- Body of a sweeping roller in a robot vacuum. It carries the sweeping strips and turns them at 1,020 rpm.
- Datum: the roller's axis, in mm.
- Strips: two of rubber and two of bristles, alternating every 90°, each 152 long. Each has a T-shaped foot, 4.2 wide, from radius 7.1 to 8.9, and a neck 2 wide above it. They slide in from one end.
- End pieces: a hexagonal plug at each end, 9.96 across flats and 8 long, bonded in. Their flanges are 24 across and close the ends.
- Torque: 0.035 N m running, 0.1 N m when hair jams the brush.
- Grit, hair, damp floors.
- Quantity: 100,000 a year.

Nothing here changes along the axis, so the core is an extruded ABS profile, sawn to 152 mm. It needs no mould and no draft, and the strips slide in freely.

The outside is 22 mm, which leaves the end flanges 1 mm proud all round. Four T-slots follow the strips' feet with 0.05 mm of play on each side. About 2 mm of plastic lies over each foot and holds it against the pull of the floor.

A hexagonal bore, 10 mm across flats, runs right through and takes the end plugs. The plug at the driven end turns the core by shape, so the bond does not carry the torque alone. A corner of the hexagon lies 5.8 mm from the axis and a slot's bottom 7.05, so the thinnest wall is 1.3 mm. The plug presses on each flat of the bore near one end, 2.9 mm from the flat's middle, and that is the lever. At 0.1 N m the force is only some 35 N, shared by six flats.

The model, in build123d:

```python
"""Roller core."""

from build123d import *

ROLLER_HALF = 76
CORE_R = 11
CORE_HEX = 10


def polygon(points, grow=0):
    with BuildSketch() as outline:
        Polygon(*points, align=None)
        if grow:
            offset(amount=grow, kind=Kind.INTERSECTION)
    return outline.sketch


def hexagon(flats):
    with BuildSketch() as outline:
        RegularPolygon(flats / 2, 6, major_radius=False)
    return outline.sketch


def blade_foot(play):
    """The T of a blade's foot, or of its slot."""
    a, b, inner, outer = 2.1 + play, 1 + play, CORE_R - 3.9 - play, CORE_R - 2.1 + play
    return [(outer, b), (outer, a), (inner, a), (inner, -a), (outer, -a), (outer, -b)]


def core_section():
    with BuildSketch() as section:
        Circle(CORE_R)
        add(hexagon(CORE_HEX), mode=Mode.SUBTRACT)
        with PolarLocations(0, 4):
            add(polygon([*blade_foot(0.05), (CORE_R + 1, -1.05), (CORE_R + 1, 1.05)]), mode=Mode.SUBTRACT)
    return section.sketch


with BuildPart() as core:
    extrude(core_section(), ROLLER_HALF, both=True)

result = core.part
```
